- Job: carry liquid or air straight from a soft tube into a female Luer port. 500,000 a year, thrown away after use.
- Datum: the Luer tip. All features share one axis.
- Port: 6% socket, mouth 4.270 to 4.315 mm, engagement 4.7 to 6.5 mm. Male tip 3.925 to 3.990 mm, taper at least 7.5 mm long, tip bore at most 2.9 mm.
- Optional snap-on ring: 4.85 mm neck from 9.55 to 11.30 mm, 5.2 mm bead in front, 5.1 mm shoulder behind.
- Tube at the far end: 2.38 mm bore, pushed on with up to 40 N.
- Fingers twist it with 0.1 N m, often in wet gloves.
- Snagged tube: 8 N sideways at the far end, at room temperature.
- Passage at least 1.3 mm, no pockets, 0.1 ml at most.
- Water, 70% ethanol, 3 bar, -23 to 66 °C.
- Room: 27 mm long, 12.5 mm across.

No mould seam may cross either seal. I mould the body in PA6, in a tool that opens along the axis, and leave the stem and grip rim to two side jaws. Jaws can't reach the neck past the steel that cores the grip's recess, so one solid sleeve from the Luer end forms both. With the core pin drawn first, the warm bead strips out of the sleeve: (5.2 - 4.85) / 4.85 = 7%, where unfilled nylon usually allows 6 to 10%.

PA6 is tough when cold and stands ethanol, but it swells. The Luer tip is therefore 3.94 mm dry and grows to 3.97 mm in room air. Soaked through, it leaves the band.

The barb has a sharp 3.6 mm crest, 1.5 times the tube's bore, and a 2.9 mm stem for the tube to recover on. The snag puts 8 × 6.95 / 2.21 = 25 MPa in the stem, against a yield of about 45 MPa.

Two drafted core pins make the bore, 1.52 mm at its narrowest, with a short cone between the two diameters so that no step traps liquid.

Six ribs on the 10 mm grip take the twist. Their flanks lean 35° to leave the jaws. A ring recess keeps the grip's walls between 1.1 and about 1.7 mm.

CAD program (build123d, mm):

```python
"""Body. X runs along the axis from the barb's nose at 0 to the Luer tip, the brief's datum, at 23.7."""

from math import radians, tan
from build123d import *

NOSE_D = 2.5
NOSE_R = 0.3
CREST_D = 3.6
BARB_L = 3.5
STEM_D = 2.9
STEM_L = 3.7
STEM_FILLET = 0.25
GRIP_D = 10
GRIP_W = 3.15  # at the hub
GRIP_DRAFT = 2  # on the face that stops the tube
RIBS = 6
RIB_H = 0.55
RIB_D = GRIP_D + 2 * RIB_H
RIB_W = 1.1
RIB_LEAN = 35  # of each flank, so that all ribs leave the mould's two jaws
RIB_SLANT = 8  # to the axis, left hand
RIB_R = 0.2
WEB = 1.4
RIM = 1.1
RECESS_DRAFT = 1
RECESS_R = 0.4
SHOULDER_D = 5.1
SHOULDER_L = 1.7
SHOULDER_RAMP = 0.35
NECK_D = 4.85
NECK_L = 1.75
BEAD_D = 5.2
BEAD_BACK = 0.25
BEAD_LAND = 0.5
BEAD_RAMP = 0.6
BEAD_R = 0.3
LUER_TIP_D = 3.94  # dry as moulded, low in the band of 3.925 to 3.990: room air swells it to 3.97
LUER_TAPER = 0.06
LUER_L = 8.2
LUER_TIP_R = 0.25
BARB_BORE = 1.65
LUER_BORE = 2.4
BORE_DRAFT = 0.5
BORE_BLEND = 1  # length of the cone between the two bores
X_GRIP = BARB_L + STEM_L
X_MID = X_GRIP + GRIP_W / 2
X_WEB = X_GRIP + WEB
X_PINS = X_WEB - BORE_BLEND  # where the core pins meet
X_SHOULDER = X_GRIP + GRIP_W
X_RAMP = X_SHOULDER + SHOULDER_L
X_NECK = X_RAMP + SHOULDER_RAMP
X_BEAD = X_NECK + NECK_L + BEAD_BACK
X_LUER = X_BEAD + BEAD_LAND + BEAD_RAMP
LENGTH = X_LUER + LUER_L

draft = tan(radians(GRIP_DRAFT))
recess_slope = tan(radians(RECESS_DRAFT))
bore_slope = tan(radians(BORE_DRAFT))
lean = tan(radians(RIB_LEAN))

with BuildPart() as body:
    # Rim of the grip: a cylinder with slanted ribs, trimmed by the outline below
    with BuildSketch(Plane.YZ):
        Circle(GRIP_D / 2)
    extrude(amount=LENGTH)
    for i in range(RIBS):
        across_rib = Plane(Pos(X_MID) * Rot(i * 360 / RIBS, RIB_SLANT, 0) * Plane.YZ.location)
        with BuildSketch(across_rib):
            flank = [(RIB_D / 2 + rise, RIB_W / 2 - rise * lean) for rise in (-2 * RIB_H, RIB_H)]
            Polygon(*[(r, -w) for r, w in flank], *flank[::-1], align=None)
        extrude(amount=GRIP_W, both=True)

    # Outline from nose to tip, and back through the bore
    with BuildSketch() as outline:
        with BuildLine():
            Polyline(
                nose := (0, NOSE_D / 2),
                (BARB_L, CREST_D / 2),
                (BARB_L, STEM_D / 2),
                stem_root := (X_GRIP, STEM_D / 2),
                (X_GRIP + (RIB_D - STEM_D) / 2 * draft, RIB_D / 2),
                (X_SHOULDER, RIB_D / 2),
                (X_SHOULDER, GRIP_D / 2 - RIM),
                rim_root := (X_WEB, GRIP_D / 2 - RIM - (X_SHOULDER - X_WEB) * recess_slope),
                hub_root := (X_WEB, SHOULDER_D / 2 + (X_RAMP - X_WEB) * recess_slope),
                (X_RAMP, SHOULDER_D / 2),
                (X_NECK, NECK_D / 2),
                (X_NECK + NECK_L, NECK_D / 2),
                bead_back := (X_BEAD, BEAD_D / 2),
                bead_front := (X_BEAD + BEAD_LAND, BEAD_D / 2),
                (X_LUER, (LUER_TIP_D + LUER_TAPER * LUER_L) / 2),
                tip := (LENGTH, LUER_TIP_D / 2),
                (LENGTH, LUER_BORE / 2),
                (X_WEB, LUER_BORE / 2 - (LENGTH - X_WEB) * bore_slope),
                (X_PINS, BARB_BORE / 2 - X_PINS * bore_slope),
                (0, BARB_BORE / 2),
                close=True,
            )
        make_face()
        blends = {nose: NOSE_R, stem_root: STEM_FILLET, rim_root: RECESS_R, hub_root: RECESS_R,
                  bead_back: BEAD_R, bead_front: BEAD_R, tip: LUER_TIP_R}
        for corner, radius in blends.items():
            fillet(outline.vertices().sort_by_distance(corner)[0], radius)
    revolve(axis=Axis.X, mode=Mode.INTERSECT)

    # Tops and roots of the ribs
    flanks = body.faces().filter_by(GeomType.PLANE).filter_by(Axis.X, reverse=True)
    fillet(flanks.edges().filter_by(lambda edge: edge.length > GRIP_W / 2), RIB_R)

result = body.part
```
